This is the hinge member of a robot finger's first segment: it joins the segment to its neighbours at both ends and takes all the pull. Fifteen a year. Datum: the segment's palm face and the first pin; mm.
- Pins 1.5 across at 0 and 41, 0.775 above the face.
- The piece before it holds its pin in two eyes with 8.3 between them; the piece beyond brings one eye 6.9 wide. A 0.5 wire loop lies on each side of that eye as a washer.
- The pin turns at the first joint and is held fast at the second.
- M1.6 screws at (4.475, ±5), (11.5, −5), (29.5, 5), (36.525, ±5). The heads of the pairs stop the joints at 90°; the strips must not touch before.
- A film 6 × 0.2 slides through near the first joint, between 6 and 10.
- Segment 16 wide. Each of its end faces has a rebate for the curls, 1.8 long and 2.5 high from the palm face, across the whole width.
- At the stop each pin pulls 35 N along and 18 N across, for 100,000 bends.

Half-hard brass curls tightly and runs well on a steel pin. The blank is laser-cut from 0.76 mm sheet, 15 mm wide, and its ends are curled 280° round the pins, so no press tool is needed for fifteen a year.

The first end is one tongue, 6.9 mm wide, with a 1.65 mm eye that runs on the pin. The other is a fork of two 3.35 mm curls with 1.55 mm eyes, which are pinched on it.

The notches beside the curls are cut for 100°, so the screw heads meet first. At the stop the pull bends the fork's roots: 1.2 × 35 + 1.83 × 18 = 75 N mm on 6.7 × 0.76 mm gives 116 MPa. A 0.6 mm radius there eases the corner; the fatigue life is still to be tested. A slot of 2.5 × 6.5 mm lets the film slide.

The model, in FreeCAD:

```python
"""Long strip. x runs from the first pin along the segment. z = 0 is the segment's back, so its palm face lies at z = -17, with the strip's flat below it."""

import math
import FreeCAD as App
import Part
from FreeCAD import Vector

DEPTH = 17
LONG = 41
CURL = 90  # the travel of each joint of a digit, from stop to stop
STRIP_W = 15
STRIP_T = 0.76
FORK_EYE, TONGUE_EYE, WRAP = 1.55, 1.65, 280  # the bores of the curls, and how far they go round: a fork is pinched on the pin, a tongue runs on it
EYES = {-1: FORK_EYE, 1: TONGUE_EYE}
TONGUE_W, FORK_GAP = 6.9, 8.3  # a wire loop lies on each side between tongue and fork, as a washer
PIN_Z, STRIP_Z = FORK_EYE / 2 - DEPTH, -DEPTH - STRIP_T
STOP_HEAD, STOP_HEAD_H, STOP_EDGE = 3, 1.6, 0.16  # the head of a stop screw, ISO 4762 M1.6, and its chamfer
HINGE_SCREW_X = (PIN_Z - STRIP_Z + STOP_HEAD_H - STOP_EDGE) * math.tan(math.radians(CURL / 2)) + STOP_HEAD / 2  # from the pin to a stop screw
HINGE_SCREW_Y, LONE_SCREW_X = 5, 11.5
NOTCH_CURL, NOTCH_R = CURL + 10, 0.6  # the curl that the notches of a digit's strips leave room for, and the radius at the root of each tongue and fork
SLOT_W, SLOT_X = 6.5, (6.5, 9)  # a bend film crosses its hinge outside, and slides through this slot into a groove in the segment
M1_6_CLEAR = 1.8


def stop_screws(way, x=0):
    return [(x + way * HINGE_SCREW_X, side * HINGE_SCREW_Y) for side in (1, -1)]


def leaf_screws(way, x=0):
    """A pair beside the joint at x, and a lone one further in: in one row beyond a joint, in the other before it."""
    return stop_screws(way, x) + [(x + way * LONE_SCREW_X, -way * HINGE_SCREW_Y)]


def strip_screws(length):
    return leaf_screws(1) + leaf_screws(-1, x=length)


def notch_x(angle):
    """From a pin to the edge of its notches: there the faces of two strips meet, at angle."""
    return (PIN_Z - STRIP_Z) * math.tan(math.radians(angle / 2))


def tabs(way):
    """From and to in y, of the curls at a joint: tongues on the leaf beyond it, forks on the leaf before it."""
    if way > 0:
        return [(-TONGUE_W / 2, TONGUE_W / 2)]
    return [(-STRIP_W / 2, -FORK_GAP / 2), (FORK_GAP / 2, STRIP_W / 2)]


def strip_plate(length, ends):
    """Its tabs reach to the pins."""
    notch = notch_x(NOTCH_CURL)
    plate = Part.makeBox(length - 2 * notch, STRIP_W, STRIP_T, Vector(notch, -STRIP_W / 2, STRIP_Z))
    tab_boxes, roots = [], []
    for x, way in ends:
        for low, high in tabs(way):
            corner = Vector(min(x, x + way * HINGE_SCREW_X), low, STRIP_Z)
            tab_boxes.append(Part.makeBox(HINGE_SCREW_X, high - low, STRIP_T, corner))
        for side in (1, -1):
            y = side * (TONGUE_W if way > 0 else FORK_GAP) / 2
            roots.append(Vector(x + way * notch, y, STRIP_Z + STRIP_T / 2))
    plate = plate.multiFuse(tab_boxes).removeSplitter()
    root_edges = [e for e in plate.Edges if any(e.CenterOfMass.distanceToPoint(root) < 0.01 for root in roots)]
    plate = plate.makeFillet(NOTCH_R, root_edges)

    holes = [Part.makeCylinder(M1_6_CLEAR / 2, STRIP_T, Vector(x, y, STRIP_Z)) for x, y in strip_screws(length)]
    slot = Part.makeBox(SLOT_X[1] - SLOT_X[0], SLOT_W, STRIP_T, Vector(SLOT_X[0], -SLOT_W / 2, STRIP_Z))
    slot = slot.makeFillet(0.25, [e for e in slot.Edges if e.BoundBox.ZLength > STRIP_T / 2])
    return plate.cut(holes + [slot])


def curl(x, way, low, high):
    top = STRIP_Z + STRIP_T
    profile = Part.Face(Part.makePolygon([
        Vector(x, low, STRIP_Z), Vector(x, high, STRIP_Z), Vector(x, high, top), Vector(x, low, top), Vector(x, low, STRIP_Z),
    ]))
    return profile.revolve(Vector(x, 0, EYES[way] / 2 - DEPTH), Vector(0, way, 0), WRAP)


ends = [(0, 1), (LONG, -1)]
curls = [curl(x, way, low, high) for x, way in ends for low, high in tabs(way)]

result = strip_plate(LONG, ends).multiFuse(curls).removeSplitter()
Part.show(result)
```
